Our gripper's aluminium top plate bolts up against a robot's tool flange, and something has to centre one on the other. That's this part.

The joint face is the datum. Above it, the flange has an 80 mm H7 recess, 6 mm deep. Below it, the plate is 15 mm thick with a 76 mm H7 bore right through. Recess and bore each have a 1 mm chamfer at the joint face. The part stays with the plate when the gripper is taken off, which happens often, so it should find its way into the flange easily and must not keep the two faces apart.

Six M10 screws clamp the joint and a pin sets the angle. Should the clamping slip, the part takes the sideways load of 160 kg at 1.8 g, or 2.8 kN. The air is dusty but dry. Plan for 200 a year.

Two different bores meet at the joint, so the part is a stepped ring.

The lower step is 76.08 mm across and 10 mm long. It is pressed into the plate, so it stays there when the gripper comes off. The upper step is 79.96 mm, which slides into the 80 mm recess with 0.04 mm of play. The 2 mm ledge between them rests on the plate, with the outer 1 mm that lies beyond the bore's chamfer, and stops the ring at the right height.

The upper step is 5 mm high in a 6 mm recess. The ring can't bottom, and the faces close fully. A 1 mm chamfer at its top leads it in.

The chamfers of ring and recess leave 3 mm of the upper step to bear. If the joint slips, 2.8 kN on about 80 x 3 mm gives 12 MPa. C45 is chosen for wear from repeated fitting rather than strength. The 66 mm bore leaves a 5 mm wall at the press fit.

It is turned from C45 and blackened.

The part in OpenSCAD (millimetres):

```openscad
// Centring ring. z = 0 on the tool face; its spigot fits the flange's pilot.

$fn = 180;

LEAD_IN = 1;
PLAY = 0.04;
PRESS = 0.08;
FLANGE_PILOT = 80;

// ring: seat in the top plate, bore, length in the flange and in the plate
seat = 76;
inside = 66;
high = 5;
low = 10;

r = FLANGE_PILOT / 2 - PLAY / 2;
seat_r = seat / 2 + PRESS / 2;

rotate_extrude()
    polygon([
        [inside / 2, -low],
        [seat_r - LEAD_IN, -low],
        [seat_r, -low + LEAD_IN],
        [seat_r, 0],
        [r, 0],
        [r, high - LEAD_IN],
        [r - LEAD_IN, high],
        [inside / 2, high]
    ]);
```
